The collar keeps a ball bearing in the front of a swing actuator's housing; the bearing's outer ring is 24 mm across, stands 0.08 to 0.2 mm proud of the housing face and must be clamped endwise, while its inner ring, 17.9 mm outside, turns. Four M2.5 threads lie on a 28 mm circle at 90° spacing, for screws with heads 4.7 mm wide and 1.4 mm high. A table turns close over it all, with a 21 mm hub inside, a 33.6 mm skirt bore outside and a ceiling 2.8 mm above the bearing. The pull on the bearing is 10 N, and 6,000 collars are used a year.

With a flat ring and round holes, a simple die does the work, so the collar is pierced and blanked from 1 mm DC01 strip and zinc plated.

The 22 mm bore laps the bearing's outer ring by 1 mm all round. It stays clear of the inner ring and leaves 0.5 mm to the table's hub. The outside, 32.8 mm, leaves 0.4 mm to the skirt and about 1 mm of metal beyond the 2.7 mm screw holes.

Thickness is a matter of headroom: 1 mm of collar and 1.4 mm of screw head take 2.4 of the 2.8 mm under the table. Because the bearing stands proud, the collar bears on it before it can reach the housing, so the screws always clamp the ring. A 10 N pull is small beside four M2.5 screws.

The model, in CadQuery:

```python
"""Ring collar."""

import cadquery as cq

CLEAR_M25 = 2.7
RING_D, RING_BORE, RING_T = 32.8, 22, 1  # ring collar
TABLE_CIRCLE = 28

result = (
    cq.Workplane("XY")
    .circle(RING_D / 2)
    .circle(RING_BORE / 2)
    .extrude(RING_T)
    .faces(">Z")
    .workplane(origin=(0, 0, RING_T))
    .polarArray(TABLE_CIRCLE / 2, 45, 360, 4)
    .hole(CLEAR_M25)
)
```
